Hold a small gearmotor level above the floor of a robot's plastic body, so that its gear meshes with one beside it.

Origin: motor axis at its mounting face; z toward the gear, y up; mm.

- Motor: 25 across, behind the face. Two M3 threads, 4 deep, at x ±8.5; centring boss 7 across.
- Gear on its shaft: hub 10 across from z 3, teeth from z 8 to 13.
- Gear beside it: axis at x 30, hub 20 across from z −1 to 8, teeth from z 8 to 13.
- Floor bed: y −19.5, between fences 47 apart. Two M3 inserts, 36 apart, at z −9.
- The floor beyond z 3 is taken up by the gears' case.
- The mesh must be adjustable by 1 along x when fitting.
- A jam puts 35 N on the teeth, up or down.
- Dry inside, warm.
- 40 needed each year.

With no floor space ahead, the foot has to fold back under the motor. That makes the part an L, laser-cut from 2 mm aluminium 5052, which bends without cracking, and folded once with a 2 mm inside radius. At 40 a year it needs no tool.

Two millimetres leaves 1 mm between the sheet and the gear's hub. A jam puts 35 N at the middle of the teeth, 19.5 mm ahead of the foot screws. Across the foot at its slots that gives about 28 MPa, far below what the sheet yields at.

The foot is 46 mm wide, so it can shift by 1 mm between the fences, which only stop it at each end. Its two holes are slots with the same 1 mm of travel; 0.4 mm wider than the screws, they keep the foot within about 0.6° of square while it slides. The upright narrows to a 14 mm radius round the motor, which clears the other gear's hub by over 1 mm wherever the mesh is set. Its centre hole is 7.3 mm, which lets the boss through; the two 3.4 mm holes take the motor's screws.

The part in CadQuery (millimetres):

```python
"""Motor bracket. The motor's face lies on z = 0; the foot folds under the motor."""

import math
import cadquery as cq

PLAY = 0.3
M3_CLEAR = 3.4
MOTOR_BOSS = (7, 2.5)
MOTOR_HOLES = 17
SHEET_T, BEND_R = 2, 2  # aluminium sheet of the brackets
BRACKET_W, BRACKET_FOOT, BRACKET_H, BRACKET_TOP_R, BRACKET_SHOULDER = 46, 16, 19.5, 14, 8
BRACKET_HOLES = 36
BRACKET_HOLE_IN = 11
MESH_SET = 1
BRACKET_PORT = MOTOR_BOSS[0] + PLAY


def bracket_face(foot):
    """The upright's outline about the motor's axis, carried down to y = foot."""
    shoulder = cq.Vector(BRACKET_W / 2, BRACKET_SHOULDER - BRACKET_H)
    angle = math.atan2(shoulder.y, shoulder.x) + math.acos(BRACKET_TOP_R / shoulder.Length)
    x, y = BRACKET_TOP_R * math.cos(angle), BRACKET_TOP_R * math.sin(angle)
    return (
        cq.Workplane("XY")
        .moveTo(-x, y)
        .lineTo(-shoulder.x, shoulder.y)
        .lineTo(-shoulder.x, foot)
        .lineTo(shoulder.x, foot)
        .lineTo(shoulder.x, shoulder.y)
        .lineTo(x, y)
        .threePointArc((0, BRACKET_TOP_R), (-x, y))
        .close()
        .pushPoints([(0, 0)])
        .circle(BRACKET_PORT / 2)
        .rarray(MOTOR_HOLES, 1, 2, 1)
        .circle(M3_CLEAR / 2)
    )


def corner(y, z):
    return cq.selectors.NearestToPointSelector((0, y, z))


foot = cq.Workplane("XY", origin=(0, SHEET_T / 2 - BRACKET_H, 0)).rect(BRACKET_W, SHEET_T).extrude(SHEET_T - BRACKET_FOOT)
slots = (
    cq.Workplane("XZ", origin=(0, -BRACKET_H, SHEET_T - BRACKET_HOLE_IN))
    .rarray(BRACKET_HOLES, 1, 2, 1)
    .slot2D(MESH_SET + M3_CLEAR, M3_CLEAR)
    .extrude(-SHEET_T)
)

bracket = (
    bracket_face(-BRACKET_H)
    .extrude(SHEET_T)
    .union(foot)
    .edges("|X")
    .edges(corner(SHEET_T - BRACKET_H, 0))
    .fillet(BEND_R)
    .edges("|X")
    .edges(corner(-BRACKET_H, SHEET_T))
    .fillet(BEND_R + SHEET_T)
    .cut(slots)
)

result = bracket
```
